- Small ear on the inner side of a subframe's rear corner, to hold a heat shield.
- Datum: the shield's screw axis; x toward the corner's wall, y forward along it, z toward the road.
- The wall is at x = 14.1 and leans away by 3° toward the road. It is 2.66 mm steel, free from z = 0 to 12.
- Screw: M8, from the body side, with the shield bearing at z = 9.3.
- The shield also has a plastic clip that snaps into a 14 × 13 mm opening centred at (−1, −29).
- Load: the shield's weight and rattle.
- Hot, wet and salty; up to 110 °C.
- 200,000 a year for this side.

The shield is light, so stiffness against rattle sets the shape. I form a shallow hood from 2.66 mm S355MC, matching the wall it is welded to, then trim and pierce it.

Flanges 12 mm deep run along the free edge beside the screw and across the front end, where they meet in a 17 mm corner. The M8 weld nut sits on the road face over a 10.5 mm hole, so the screw pulls the shield against the sheet.

Behind the screw the ear narrows to a flat tongue without a flange, because the clip needs access from both sides. The 14 × 13 mm window keeps at least 5 mm of metal round it.

The root is cut straight. With the wall's lean, the weld gap grows from about 0.1 to 0.7 mm, still well under half the sheet.

CAD program (FreeCAD, mm):

```python
"""Lug right."""

import FreeCAD as App
import Part
from FreeCAD import Vector

SHEET = 2.66
NUTS = {8: (14, 6.5, 10.5, 0.9), 12: (19, 10, 14.8, 1.4), 14: (22, 11, 16.8, 1.8)}  # DIN 929: across flats, height, hole, pilot
NUT_HOLE = NUTS[8][2]
CORNER = 3  # radius of the window's corners
LUG_ROOT = 14
LUG_H = 12
LUG_R = 6
LUG_PLAN = [(40, 33, 8), (-23, 15, 17), (-23, -70, 8), (40, -70, 8)]
LUG_TRIM = [(LUG_ROOT, 40), (-30, 40), (-30, -4), (-13, -17, 3), (-13, -42, 5), (LUG_ROOT, -42)]
LUG_WINDOW = (-1, -29, 14, 13)


def rounded(corners, height):
    """A prism on the corners (x, y) or (x, y, radius)."""
    points = [Vector(c[0], c[1], 0) for c in corners]
    outline = Part.makePolygon(points + points[:1])
    body = Part.Face(outline).extrude(Vector(0, 0, height))
    for x, y, *radius in corners:
        if radius:
            middle = Vector(x, y, height / 2)
            corner = min(body.Edges, key=lambda e: e.CenterOfMass.distanceToPoint(middle))
            body = body.makeFillet(radius[0], [corner])
    return body


def make_lug():
    # The sheet, drawn over the plan and open below
    sheet = rounded(LUG_PLAN, LUG_H)
    top = max(sheet.Faces, key=lambda f: f.CenterOfMass.z)
    sheet = sheet.makeFillet(LUG_R, top.Edges)
    bottom = min(sheet.Faces, key=lambda f: f.CenterOfMass.z)
    sheet = sheet.makeThickness([bottom], -SHEET, 1e-4)

    nut_hole = Part.makeCylinder(NUT_HOLE / 2, LUG_H + 1)

    x, y, width, height = LUG_WINDOW
    window = rounded(
        [
            (x - width / 2, y - height / 2, CORNER),
            (x + width / 2, y - height / 2, CORNER),
            (x + width / 2, y + height / 2, CORNER),
            (x - width / 2, y + height / 2, CORNER),
        ],
        LUG_H + 1,
    )
    return sheet.common(rounded(LUG_TRIM, LUG_H)).cut(nut_hole).cut(window).removeSplitter()


result = make_lug()
Part.show(result)
```
